This is the face of a 1U, 19 inch patch panel. It frames the sockets and ties them to the rack. Sizes are in mm from the face's centre.

- Face 482.6 x 43.65; M6 rack screws at ±232.55 across and ±15.875 up. Behind the face, the rails leave 450.
- Six socket groups, each 145 x 16.1, come through flush, at 0 and ±149 across and ±9.75 up. For 1 from each corner, their sides stand 0.2 further in, which clears a window's rounded corner.
- Twelve M3 posts, 4.2 in diameter, stand 7 behind the face, 37 to either side of each group's centre. With an earthing tab on top, they end 20.2 above and below centre. The plate is screwed to them, with nothing proud of 43.65. The M3 screws have small 90° countersunk heads, 5.0 in diameter and 1.3 high.
- A cover's lip tucks under the plate's top and bottom from behind. Its outer face is 20.2 from centre, it reaches to 10.1 behind the face, and it steps outward from 13.65.
- A hand may push on the middle with 100 N.
- The plate is part of the earth path. Dry indoor air.
- 20,000 a year.

The plate has to reach the posts and cover the lips, so it is a channel: a face with a flange along the top and bottom. The flanges end 13 behind the face, which overlaps the lips by 2.9 and stops short of their step.

I use 1.52 mm DC01 steel with nickel plating, which keeps the surface conductive where paint would not. The body is 448.6 wide.

Six windows of 145.6 x 16.5 leave 0.3 at the sides of each socket group and 0.2 above and below. The bars between them are 3.4 and 3.0 wide.

The twelve holes are countersunk from 5.6 to 3.4, so that small screw heads lie flush. The 3.4 hole leaves a ring 0.4 wide to seat on each post.

At 20,000 a year, a progressive die pierces and bends the plate. The windows' long edges lie only 1.5 from the flange bends, about one thickness, and bending would pull them out of line. So the die bends the flanges first, then pierces the windows from inside the channel. That leaves the windows' burr on the front, where fingers reach, so it is brushed off before plating. Reliefs of 2.4 x 2.4 separate the flange bends from the flat ears, and the windows have 1.2 corner radii.

CAD program (CadQuery, mm):

```python
"""Front plate. x across from the middle, y from the face rearward, z up from the lower edge; the face's centre is at z = MID."""

import cadquery as cq

WIDTH, HEIGHT, EAR_R = 482.6, 43.65, 4
RACK_X, RACK_Z, RACK_SLOT = 465.1, 31.75, (10, 7)
T, R = 1.52, 0.76  # thickness of the steel, and its inner bend radius
BODY = 448.6  # length of the flanges, between the rails
FLANGE_Y = 13  # the lower flange is like the upper
RELIEF_W, RELIEF_DEEP = 2.4, 2.4
WINDOW, WINDOW_R = (145.6, 16.5), 1.2
MID = HEIGHT / 2
PORT_PITCH, GROUP_PITCH, ROW_PITCH = 18.5, 149, 19.5
GROUP_X = [-GROUP_PITCH, 0, GROUP_PITCH]
GAP_X = [(i - 3) * PORT_PITCH for i in range(7)]
POST_X, POST_Y = GAP_X[1::4], 7  # the screws in the flanges stand clear of the bends
M3_HOLE = 3.4
CASE_SINK = (5.6, M3_HOLE)
ALL_POST_X = [g + x for g in GROUP_X for x in POST_X]


def front():
    """A workplane (x, z) on the front, centred on the plate; negative amounts extrude rearward."""
    return cq.Workplane("XZ", origin=(0, 0, MID))


# the bent sheet: web and flanges
channel = front().rect(BODY, HEIGHT).extrude(-FLANGE_Y).edges("|X and <Y").fillet(R + T)
inside = (
    cq.Workplane("XZ", origin=(0, T, MID))
    .rect(BODY + 2, HEIGHT - 2 * T)
    .extrude(-FLANGE_Y)
    .edges("|X and <Y")
    .fillet(R)
)
channel = channel.cut(inside)

# face and ears
bends = front().rarray(1, HEIGHT, 1, 2).rect(BODY, 2 * RELIEF_DEEP).extrude(-T)
reliefs = (
    front()
    .rarray(BODY + RELIEF_W, HEIGHT, 2, 2)
    .rect(RELIEF_W, 2 * RELIEF_DEEP)
    .extrude(-T)
    .edges("|Y")
    .fillet(R)
)
face = front().rect(WIDTH, HEIGHT).extrude(-T).edges("|Y").fillet(EAR_R).cut(bends).cut(reliefs)

rack_slots = front().rarray(RACK_X, RACK_Z, 2, 2).slot2D(*RACK_SLOT).extrude(-T)
windows = (
    front()
    .rarray(GROUP_PITCH, ROW_PITCH, 3, 2)
    .rect(*WINDOW)
    .extrude(-T)
    .edges("|Y")
    .fillet(WINDOW_R)
)
plate = channel.union(face).cut(rack_slots).cut(windows)

# countersunk screws in the upper and the lower flange
head, hole = CASE_SINK
for z, outward in ((HEIGHT, 1), (0, -1)):
    flange = cq.Plane(origin=(0, POST_Y, z), xDir=(1, 0, 0), normal=(0, 0, outward))
    plate = (
        plate.copyWorkplane(cq.Workplane(flange))
        .pushPoints([(x, 0) for x in ALL_POST_X])
        .cskHole(hole, head, 90, depth=T)
    )

result = plate
```
